The nose of a small toy car rolls on a loose 12 mm nylon ball. Design the housing that keeps the ball and its bearings in place. Heights are from the floor, and positions from the ball's vertical axis.

- Four 4 mm steel balls bear on the nylon ball from above. Their centres are 6.1 mm from the axis, on the diagonals, 11.2 mm up.
- A plate closes the top at 13.2 mm and takes their upward load. A round step under it, 12.2 mm across and 0.5 mm deep, enters the ball's room and centres the plate. It is cut away round the steel balls.
- Two 2.2 mm tapping screws come down through the plate, 8.3 mm to the left and right. Their points end at 7.0 mm.
- The load is 0.4 N in running and up to 23 N for a moment. The steel balls then push outward with 7 N each.
- The nylon ball must turn freely and stay in when the car is lifted.
- The board's edge is 9.5 mm ahead, and sensors start 13 mm behind.
- 20,000 a year, indoors, without grease.

A ball turning without grease calls for acetal, which slides well. At this volume it is moulded, with everything inside formed by one core from the top.

The ball's room has 0.15 mm play all round. Below the ball's middle it closes to an opening of 10.8 mm, which a 12 mm ball can't pass. At the top it is 12.4 mm wide and takes the plate's 12.2 mm step. The body is 16 mm across, with a wall of about 1.8 mm at the ball's middle, and ends 2.6 mm above the floor.

Each steel ball lies in a pocket that narrows outward to a 3.2 mm slot. The 4 mm ball can't pass the slot and bears on its two edges, which take the outward push. The slots run out through the wall, since the balls reach 8.1 mm from the axis and the body only 8 mm.

Two ears, 5.4 mm wide and 6.9 mm high, have 1.75 mm pilot holes, so the screws cut their own threads.

CAD program (FreeCAD, mm):

```python
"""Caster housing."""

import math
import FreeCAD as App
import Part
from FreeCAD import Vector

DRAFT = 0.5
LEAN = math.tan(math.radians(DRAFT))
SIDES = (1, -1)  # the car's left, then its right
TAPPING_PILOT = 1.75
BALL_D = 12
BALL_PLAY = 0.15
CASTER_D = 16
CASTER_BOTTOM = 2.6
SUPPORT_D, SUPPORT_R, SUPPORT_PLAY, SUPPORT_SLOT_W, SUPPORT_FLOOR = 4, 6.1, 0.15, 3.2, 8.7
SUPPORT_Z = BALL_D / 2 + math.sqrt(((BALL_D + SUPPORT_D) / 2) ** 2 - SUPPORT_R**2)
CASTER_TOP = SUPPORT_Z + SUPPORT_D / 2 + 0.05
CASTER_EAR_X = 8.3
CASTER_EAR_D = 5.4
CASTER_EAR_BOTTOM = 6.3
CASTER_BLEND_R = 1
CASTER_LIP_R = 5.4

ORIGIN, UP = Vector(0, 0, 0), Vector(0, 0, 1)


def caster_outline(z, d=CASTER_D, inset=0):
    """A round body with two ears blended into it."""
    body_r = d / 2 - inset
    ear_r = CASTER_EAR_D / 2 - inset
    blend_r = CASTER_BLEND_R + inset
    reach = d / 2 + CASTER_BLEND_R
    blend_y = CASTER_EAR_D / 2 + CASTER_BLEND_R
    center = Vector(math.sqrt(reach**2 - blend_y**2), blend_y, 0)
    inward = center * (-1 / reach)

    on_ear = Vector(center.x, ear_r, 0)
    on_blend = center + (inward + Vector(0, -1, 0)).normalize() * blend_r
    on_body = center + inward * blend_r

    def across(p):
        return Vector(-p.x, p.y, p.z)

    ear_end = Vector(CASTER_EAR_X, ear_r, 0)
    half = [
        Part.Arc(Vector(CASTER_EAR_X, -ear_r, 0), Vector(CASTER_EAR_X + ear_r, 0, 0), ear_end).toShape(),
        Part.LineSegment(ear_end, on_ear).toShape(),
        Part.Arc(on_ear, on_blend, on_body).toShape(),
        Part.Arc(on_body, Vector(0, body_r, 0), across(on_body)).toShape(),
        Part.Arc(across(on_body), across(on_blend), across(on_ear)).toShape(),
        Part.LineSegment(across(on_ear), across(ear_end)).toShape(),
    ]
    outline = Part.Wire(half + [e.rotated(ORIGIN, UP, 180) for e in half])
    return outline.translated(Vector(0, 0, z))


def caster_body():
    height = CASTER_TOP - CASTER_BOTTOM
    body = Part.makeCone(CASTER_D / 2 - height * LEAN, CASTER_D / 2, height, Vector(0, 0, CASTER_BOTTOM))
    body = body.makeChamfer(0.8, [e for e in body.Edges if e.BoundBox.ZMax < CASTER_BOTTOM + 0.01])
    ears = Part.makeLoft(
        [
            caster_outline(CASTER_EAR_BOTTOM, CASTER_D - 0.1, (CASTER_TOP - CASTER_EAR_BOTTOM) * LEAN),
            caster_outline(CASTER_TOP, CASTER_D - 0.1),
        ],
        True,
        True,
    )
    return body.fuse(ears).removeSplitter()


body, seat = caster_body(), BALL_D / 2 + BALL_PLAY
lip_z = BALL_D / 2 - math.sqrt(seat**2 - CASTER_LIP_R**2)

# the ball's room and the lip that keeps it
points = [
    Vector(seat, 0, BALL_D / 2),
    Vector(seat + (CASTER_TOP - BALL_D / 2) * LEAN, 0, CASTER_TOP),
    Vector(0, 0, CASTER_TOP),
    Vector(0, 0, 0),
    Vector(CASTER_LIP_R, 0, 0),
    Vector(CASTER_LIP_R, 0, lip_z),
]
half_angle = math.acos(CASTER_LIP_R / seat) / 2
arc_middle = Vector(seat * math.cos(half_angle), 0, BALL_D / 2 - seat * math.sin(half_angle))
edges = [Part.LineSegment(a, b).toShape() for a, b in zip(points, points[1:])]
edges.append(Part.Arc(points[-1], arc_middle, points[0]).toShape())
room = Part.Face(Part.Wire(edges)).revolve(ORIGIN, UP, 360)
housing = body.cut(room)

# each ball bears on the two edges of its slot
slot_h = CASTER_TOP - SUPPORT_FLOOR
slot_x = SUPPORT_R - SUPPORT_PLAY
pocket_r = SUPPORT_D / 2 + SUPPORT_PLAY
pocket = Part.makeCone(pocket_r - slot_h * LEAN, pocket_r, slot_h, Vector(slot_x, 0, SUPPORT_FLOOR))
top_y = SUPPORT_SLOT_W / 2
floor_y = top_y - slot_h * LEAN
section = Part.makePolygon([
    Vector(slot_x, -floor_y, SUPPORT_FLOOR),
    Vector(slot_x, floor_y, SUPPORT_FLOOR),
    Vector(slot_x, top_y, CASTER_TOP),
    Vector(slot_x, -top_y, CASTER_TOP),
    Vector(slot_x, -floor_y, SUPPORT_FLOOR),
])
slot = pocket.fuse(Part.Face(section).extrude(Vector(SUPPORT_D, 0, 0))).removeSplitter()
for angle in (45, 135, 225, 315):
    housing = housing.cut(slot.rotated(ORIGIN, UP, angle))

for k in SIDES:
    housing = housing.cut(Part.makeCylinder(TAPPING_PILOT / 2, CASTER_TOP, Vector(k * CASTER_EAR_X, 0, CASTER_EAR_BOTTOM)))

result = housing.removeSplitter()
Part.show(result)
```
